This is the outer rim of a small motor's stator, and it seats the stator in an 85 mm H7 housing bore. A laminated core, 83.32 mm in diameter and 14.7 mm long, is bonded inside and needs an axial stop at its rear. Taking the core's front face as datum, the housing's step lies 16 mm behind it and has an 83 mm bore; at the front there is 1 mm to spare. An insulating cap 81.75 mm across must pass in from the rear. The core's yoke is only 1.24 mm thick and needs help to carry 32.5 µWb of alternating flux, at 710 Hz when the 28-pole rotor turns at its rated 3,042 rpm. The peak torque is 5 N m, the air is damp, and we need 5,000 a year.

The part must be a seat, a stop and a piece of the magnetic circuit at once. Stainless steel 430 is magnetic and resists damp, so it serves all three. An 0.8 mm wall brings the yoke from 1.24 to 2.04 mm, and its mean flux density from 1.8 to 1.1 T at low speed. The wall is solid, so at 710 Hz eddy currents keep the flux to about its inner 0.46 mm, taking 0.6 µΩ m and a relative permeability of 1,000. Even there it fades and lags with depth, so the wall adds only about 0.26 mm. The yoke then counts as 1.5 mm and runs at about 1.5 T, still below 1.8 T, and the wall takes up 3 to 4 W of heat.

It is turned from tube. The 83.4 mm bore leaves 0.04 mm a side for glue. The peak load on that bond is 120 N over 3,850 mm², or 0.03 MPa. At the rear a lip 1.3 mm thick narrows to 82.2 mm: it stops the core on 0.56 mm of its edge and clears the cap by 0.22 mm a side. Its rear face meets the housing's step.

The rim is 16.4 mm long, from 0.4 mm ahead of the core to the step. Chamfers of 0.3 mm lead the core in at the front and the rim into the housing at the rear.

The model, in FreeCAD:

```python
"""Sleeve. The rim that seats in the host's housing; the stack stops on its lip."""

import FreeCAD as App
import Part
from FreeCAD import Vector

RIM_D = 85  # housing seat, ISO 286 h7
LAMINATIONS = 42
LAMINATION_T = 0.35
STACK = LAMINATIONS * LAMINATION_T
SLEEVE_BORE_D = 83.4
SLEEVE_FRONT = 0.4
SLEEVE_REAR = -16
SLEEVE_EDGE = 0.2
SLEEVE_LEAD_IN = 0.3  # for the stack at the front, and into the host's housing at the rear
RESIN_D = 82.2

wall = Part.makePolygon([
    Vector(RIM_D / 2 - SLEEVE_LEAD_IN, 0, SLEEVE_REAR),
    Vector(RIM_D / 2, 0, SLEEVE_REAR + SLEEVE_LEAD_IN),
    Vector(RIM_D / 2, 0, SLEEVE_FRONT - SLEEVE_EDGE),
    Vector(RIM_D / 2 - SLEEVE_EDGE, 0, SLEEVE_FRONT),
    Vector(SLEEVE_BORE_D / 2 + SLEEVE_LEAD_IN, 0, SLEEVE_FRONT),
    Vector(SLEEVE_BORE_D / 2, 0, SLEEVE_FRONT - SLEEVE_LEAD_IN),
    Vector(SLEEVE_BORE_D / 2, 0, -STACK),
    Vector(RESIN_D / 2, 0, -STACK),
    Vector(RESIN_D / 2, 0, SLEEVE_REAR),
    Vector(RIM_D / 2 - SLEEVE_LEAD_IN, 0, SLEEVE_REAR),
])
sleeve = Part.Face(wall).revolve(Vector(0, 0, 0), Vector(0, 0, 1), 360)

result = sleeve
Part.show(result)
```
